Each boring head of our machine slides up and down in front of a hollow column 444 high. Design the column's front and sides; a flat panel closes the rear afterwards. 600 a year.

Datum: the column's axis at its lower end. A foot plate and a top frame are joined inside the ends, and a cap 160 square sits on top. An air cylinder 65 square hangs inside, 23 in front of the axis.

An arm 36 wide runs from the cylinder's rod through the front wall to the head; with its stroke it needs heights 231 to 335. Two shelves join the front wall outside, at 117 to 125 and 416 to 424. Guide blocks pass 9 in front of that wall. The right wall takes an M14 panel valve, 2 in front of the axis and 99 up.

When a bit jams, 1,050 N pushes up 220 in front of the axis.

In a closed square tube the foot could be welded only from below. I fold a channel with its open side to the rear, so a torch reaches the top of the foot too before the panel goes on.

It is 3 mm S235, 160 mm square over the outside to match the cap, laser cut flat and bent twice. The front window is 96 × 230 mm, from 138 to 368 mm up. It clears the arm over its whole stroke and stops 13 mm above the lower shelf.

The window leaves the weakest section: two full sides and a 32 mm strip at each front corner. The jam gives 1,050 × 220 = 231 N m. Without counting the rear panel the section modulus is about 32,000 mm³, so the stress is 7 MPa. The sheet is there for stiffness and welding, not for strength. The valve gets a 14.5 mm hole.

The part in FreeCAD (millimetres):

```python
"""Column shell."""

import FreeCAD as App
import Part
from FreeCAD import Vector

PASS_PLAY = 0.5
BASE_H = 730
BEAM_H = 75
BEAM_TOP = BASE_H + BEAM_H
RAIL_H = 33
RAIL_Z = BEAM_TOP + RAIL_H
RUNNER_UP = 27
COLUMN_W, COLUMN_T, COLUMN_Y = 160, 3, 585
SADDLE_Z = RAIL_Z + RUNNER_UP
SADDLE_T = 10
COLUMN_Z, COLUMN_TOP = SADDLE_Z + SADDLE_T, 1319
COLUMN_H = COLUMN_TOP - COLUMN_Z
WINDOW_W, WINDOW_Z, WINDOW_H, WINDOW_R = 96, 1128, 230, 3
LOCK_VALVE_Y = 583
LOCK_VALVE_Z = 974
LOCK_VALVE_THREAD = 14


def bend(box, radius):
    """Round the two upright edges on the -y side."""
    edges = [e for e in box.Edges
             if abs(e.CenterOfMass.z - COLUMN_H / 2) < 0.01 and e.CenterOfMass.y < 0]
    return box.makeFillet(radius, edges)


w = COLUMN_W / 2

# Bent sheet, open towards +y: the inside radius is the sheet thickness
outside = Part.makeBox(COLUMN_W, COLUMN_W, COLUMN_H, Vector(-w, -w, 0))
inside = Part.makeBox(COLUMN_W - 2 * COLUMN_T, COLUMN_W - COLUMN_T, COLUMN_H,
                      Vector(-w + COLUMN_T, -w + COLUMN_T, 0))
p = bend(outside, 2 * COLUMN_T).cut(bend(inside, COLUMN_T))

# Window with rounded corners
window = Part.makeBox(WINDOW_W, w, WINDOW_H,
                      Vector(-WINDOW_W / 2, -w, WINDOW_Z - COLUMN_Z - WINDOW_H / 2))
corners = [e for e in window.Edges if abs(e.CenterOfMass.y + w / 2) < 0.01]
p = p.cut(window.makeFillet(WINDOW_R, corners))

# Lock valve hole
p = p.cut(Part.makeCylinder((LOCK_VALVE_THREAD + PASS_PLAY) / 2, COLUMN_T,
                            Vector(w, LOCK_VALVE_Y - COLUMN_Y, LOCK_VALVE_Z - COLUMN_Z),
                            Vector(-1, 0, 0)))

result = p
Part.show(result)
```
